- Purpose: the soft front edge of a 230 kg robot. When touched, it must send a puff of air to a pressure switch and give way while the brakes act.
- It sits on a steel bar: 690 mm long, 30 high, 10 thick, bent so that its back has a radius of 1,500 mm. Toward the ends the bar narrows from 30 mm high at 305 mm from the middle to 23 at 330 and 8 at 345.
- The air leaves through a nipple in the bar, 130 mm from the middle, at half height.
- Travel before hard contact: 18 mm or more over the middle 600 mm. The ends must still sense.
- Room: 20 mm below the bar's centre line, because of door sills; 30 mm ahead of the bar.
- Push: up to 600 N.
- Wet floors, disinfectant, scuffing.
- 300 a year.

Air can serve as both spring and signal, so the strip is one hollow moulding and the steel bar shuts its back. EPDM stands water and dilute disinfectant.

In the middle the rubber reaches 29 mm ahead of the bar, 1 less than the room. The front wall takes 4 mm, which leaves 25 mm of air. That isn't 25 mm of travel, because the walls above and below, up to 6.5 mm thick, must be squeezed flat too. A strip that reached 25 mm, with an elliptical chamber 21 mm deep, would have some 320 mm² of rubber section ahead of the bar; over 36 mm of height that makes 9 mm, so against a flat wall it would go solid after about 16 mm, 2 short of the 18 asked. So the strip reaches further, and its chamber is fuller than an ellipse: from 23 mm at the mouth it loses height slowly, and the walls above and below thin to 3 mm. It can't grow higher than its mouth, or the slide that forms it wouldn't draw. That leaves about 305 mm² of rubber, 8.5 mm when flat, and some 20 mm of travel. At 310 mm from the middle, just outside the 600 mm asked, the strip reaches 28 mm and still gives way by 19. The outside is 36 mm high, so it hangs 18 mm below the centre line.

The chamber runs to 342 mm each side of the middle, almost as far as the bar, so the corners sense too. Section and chamber shrink there with the bar, and the air falls to 9 mm at its very end: the corners signal, but they give way less.

Lips of up to 3 mm, and 4.5 near the tips, clasp the bar above and below. They and a narrow land on its front face are bonded airtight. The strip is compression moulded. Seat and chamber both open to the rear and, but for their ends, don't widen forward, so a single slide forms them and draws out backward. The ends lean out with the bar's curve, by some 2 mm each, and the rubber stretches over that.

The model, in FreeCAD:

```python
"""Bumper strip. Its lips clasp the bar all round and are bonded there; it shuts in the air that a touch drives to the pressure switch. The origin is the middle of the bar's back, at half height; +x is ahead, and the bar's front lies at x = 10."""

import math
import FreeCAD as App
import Part
from FreeCAD import Vector

SIDES = (-1, 1)
BUMPER_R = 1500
BUMPER_ROWS = ((0, 29, 18), (280, 29, 18), (310, 28, 17.5), (330, 24, 14.5), (342, 15, 10), (349, 6, 4))  # along the bar, depth, half height
BAR_LENGTH = 690
BAR_H = 30
BAR_T = 10
BAR_TAPER = ((305, 15), (330, 11.5), (345, 4))
CHAMBER_ROWS = ((0, 25, 11.5), (280, 25, 11.5), (310, 24, 11), (330, 20, 8), (338, 14, 4.5), (342, 9, 2.5))  # air in the strip
CHAMBER_N = 2.8  # fullness of the chamber's section: 2 is an ellipse, and 3 would thin the walls below 3 mm


def polar(radius, degrees):
    return radius * math.cos(math.radians(degrees)), radius * math.sin(math.radians(degrees))


def polygon_face(points):
    return Part.Face(Part.makePolygon(points + points[:1]))


def rolled(radius, t, height, length):
    """Strip rolled to an inside radius. It bulges toward +x, with the middle of its inside at the origin."""
    half = math.degrees(length / 2 / radius)
    section = polygon_face([Vector(*polar(r, -half), z)
                            for r, z in ((radius, 0), (radius + t, 0), (radius + t, height), (radius, height))])
    return section.revolve(Vector(0, 0, 0), Vector(0, 0, 1), 2 * half).translated(Vector(-radius, 0, 0))


def on_roll(radius, along, z, out=0):
    """Place on rolled strip, so far along its inside; its z points outward, and its x along the strip."""
    turn = App.Placement(Vector(-radius, 0, z), App.Rotation(Vector(0, 0, 1), math.degrees(along / radius)))
    outward = App.Rotation(Vector(0, 1, 0), Vector(0, 0, 1), Vector(1, 0, 0), "ZXY")
    return turn * App.Placement(Vector(radius + out, 0, 0), outward)


def ellipse(length, half):
    return Part.Wire([Part.Ellipse(Vector(0, 0, 0), length, half).toShape()])


def full_oval(length, half):
    """The chamber's outline. It keeps its height further forward than an ellipse, so less rubber is left to squeeze flat."""
    points = []
    for angle in range(0, 360, 9):
        c, s = polar(1, angle)
        r = (abs(c) ** CHAMBER_N + abs(s) ** CHAMBER_N) ** (-1 / CHAMBER_N)
        points.append(Vector(length * r * c, half * r * s, 0))
    curve = Part.BSplineCurve()
    curve.interpolate(Points=points, PeriodicFlag=True, Parameters=[float(i) for i in range(len(points) + 1)])
    return Part.Wire([curve.toShape()])


def bumper_section(along, depth, half, outline):
    upright = App.Placement(Vector(0, 0, 0), App.Rotation(Vector(0, 1, 0), 90))
    place = on_roll(BUMPER_R, along, 0, BAR_T - 3) * upright
    return outline(depth + 3, half).transformed(place.toMatrix())


def bumper_body(rows, outline=ellipse):
    """An even middle, revolved about the roll's axis, between two lofted ends that are shut flat."""
    straight = rows[1][0]
    ends = [[bumper_section(side * along, *size, outline) for along, *size in rows[1:]] for side in SIDES]
    middle = ends[0][0].revolve(Vector(-BUMPER_R, 0, 0), Vector(0, 0, 1), math.degrees(2 * straight / BUMPER_R))
    faces = list(middle.Faces)
    for end in ends:
        faces += Part.makeLoft(end, False, False, False, 8).Faces
        faces.append(Part.Face(end[-1]))
    skin = Part.makeCompound(faces)
    skin.sewShape()
    return Part.makeSolid(skin.Shells[0])


def bumper_seat():
    seat = rolled(BUMPER_R - 1, BAR_T + 1, BAR_H, BAR_LENGTH + 1).translated(Vector(-1, 0, -BAR_H / 2))
    return seat.cut(tapers(BUMPER_R, BAR_TAPER, 0))


def tapers(radius, taper, z):
    """The four corners that rolled strip loses where it narrows about z through (along, half height)."""
    (a, high), (b, middle), (c, low) = taper
    line = [(1.2 * (a - b), high + 0.2 * (high - middle)), (0, middle), (1.1 * (c - b), low - 0.1 * (middle - low))]
    corners = line + [(line[-1][0], line[0][1])]
    solids = []
    for end in SIDES:
        place = on_roll(radius, end * b, z, -5)
        for edge in SIDES:
            corner = polygon_face([Vector(end * x, edge * y, 0) for x, y in corners]).extrude(Vector(0, 0, 20))
            solids.append(corner.transformed(place.toMatrix()))
    return solids


strip = bumper_body(BUMPER_ROWS)
strip = strip.cut(rolled(BUMPER_R - 90, 90, 100, 800).translated(Vector(-90, 0, -50)))
strip = strip.cut(bumper_seat())
strip = strip.cut(bumper_body(CHAMBER_ROWS, full_oval))

result = strip.removeSplitter()
Part.show(result)
```
